This piece closes the top of an outdoor equipment cabinet beneath a separate, ventilated roof, and also forms the upper edge of the door opening. Measured from the middle of the cabinet's front, it fits inside walls 757 mm apart and 532 mm deep, between front posts that end at x = ±322, and the opening's upper edge lies 32.5 mm below its top face; two fans with a 114 mm bore and 7.1 mm press-in standoffs on a 105 mm square sit at x = ±160, y = 380, four M8 weld nuts with 10.4 mm pilots for lifting eyes, each beneath a 4 mm steel pad of 98 × 56 mm welded on top to spread the pull, at x = ±327, y = 67.5 and 467.5, and three press-in nuts with 5.4 mm shanks for the roof's screws at x = 0 and ±265, 20 mm below the top. The 60 kg cabinet may hang on two eyes, 295 N each, some rain blows in on top, and 1,000 are made a year.

Plate and lintel are one piece of 1.5 mm DC01 steel with a single bend, so no seam runs along the front edge for blown-in water to get through. It is laser cut, and is coated once it has been welded into the body.

The plate is 756.8 × 531.8 mm, which leaves 0.1 mm at the walls for the weld. The lintel is 643.8 mm long and ends just short of the posts. Reliefs at its ends let it bend without tearing the plate. They reach 3.5 mm behind its outer face, 0.5 mm past the bend, and are 0.75 mm wide, half the sheet's thickness. Behind the posts each leaves a hole of 0.75 × 2 mm through the top, by which blown-in water would drip into the cabinet, so the seam weld at the posts runs on over both and fills them before the body is coated. Reliefs one thickness larger than the bend and the posts' ends would leave holes of 1.6 × 3 mm, wider than the sheet is thick, and a weld easily burns such edges back instead of bridging them.

The fan openings match the fans' 114 mm bore, so no edge stands in the air. Between an opening and its standoff holes 13.7 mm of sheet remain, enough to weld a water collar round the opening. The eye holes are 10.5 mm, to centre the weld nuts by their pilots.

The model, in FreeCAD:

```python
"""Ceiling, drawn upside down: z = 0 is its top face, and the lintel points up."""

import FreeCAD as App
import Part
from FreeCAD import Vector

T = 1.5  # every inside bend radius is one thickness
BEND = 2 * T
GAP = 0.1  # at weld seams
RELIEF = 0.5  # past the end of the bend
WIDTH, DEPTH, HEIGHT = 760, 535, 685
MID = HEIGHT / 2
OPEN_W, OPEN_H, OPEN_R = 684, 620, 20
POST_X = OPEN_W / 2 - OPEN_R  # where sill and lintel meet the posts
PAD_X = 327
ROOF_SCREW_X = (-265, 0, 265)
ROOF_SCREW_Z = 665
EYES = [(x, DEPTH / 2 + y) for x in (-PAD_X, PAD_X) for y in (-200, 200)]  # lifting eyes under the roof
FAN_HOLES = 105
FANS = [(-160, 380), (160, 380)]
FAN_BORE = 114
STANDOFF_D = 7.1
CLINCH = {4: (5.4, 7.9, 2), 5: (6.4, 8.7, 2), 6: (8.7, 11, 4)}


def square_of(pitch):
    return [(x * pitch / 2, y * pitch / 2) for x in (-1, 1) for y in (-1, 1)]


def end_plate():
    """Floor or ceiling, with its front edge folded up as sill or lintel."""
    edge = T + GAP
    plate = Part.makeBox(WIDTH - 2 * edge, DEPTH - 2 * edge, T, Vector(-WIDTH / 2 + edge, edge, 0))
    plate = plate.makeFillet(T, [e for e in plate.Edges if e.BoundBox.ZLength > T / 2])
    # bend reliefs, half a thickness wide: the seam weld at the posts fills them
    relief_x = POST_X - GAP + T / 2
    reliefs = Part.makeBox(2 * relief_x, BEND + RELIEF, T, Vector(-relief_x, 0, 0))

    fold_x = POST_X - GAP
    top = MID - OPEN_H / 2

    def point(y, z):
        return Vector(-fold_x, y, z)

    outer = BEND - BEND * 0.5**0.5
    inner = BEND - T * 0.5**0.5
    profile = Part.Wire([
        Part.makeLine(point(0, top), point(0, BEND)),
        Part.Arc(point(0, BEND), point(outer, outer), point(BEND, 0)).toShape(),
        Part.makeLine(point(BEND, 0), point(10, 0)),
        Part.makeLine(point(10, 0), point(10, T)),
        Part.makeLine(point(10, T), point(BEND, T)),
        Part.Arc(point(BEND, T), point(inner, inner), point(T, BEND)).toShape(),
        Part.makeLine(point(T, BEND), point(T, top)),
        Part.makeLine(point(T, top), point(0, top)),
    ])
    fold = Part.Face(profile).extrude(Vector(2 * fold_x, 0, 0))
    return plate.cut(reliefs).fuse(fold).removeSplitter()


def floor_hole(diameter, x, y):
    return Part.makeCylinder(diameter / 2, T, Vector(x, y, 0))


floor_holes = [floor_hole(FAN_BORE, x, y) for x, y in FANS]  # seats for 120 fans
floor_holes += [floor_hole(STANDOFF_D, x + dx, y + dy) for x, y in FANS for dx, dy in square_of(FAN_HOLES)]
floor_holes += [floor_hole(10.5, x, y) for x, y in EYES]

screw_holes = [
    Part.makeCylinder(CLINCH[4][0] / 2, T, Vector(x, 0, HEIGHT - ROOF_SCREW_Z), Vector(0, 1, 0))
    for x in ROOF_SCREW_X
]

result = end_plate().cut(floor_holes + screw_holes)
Part.show(result)
```
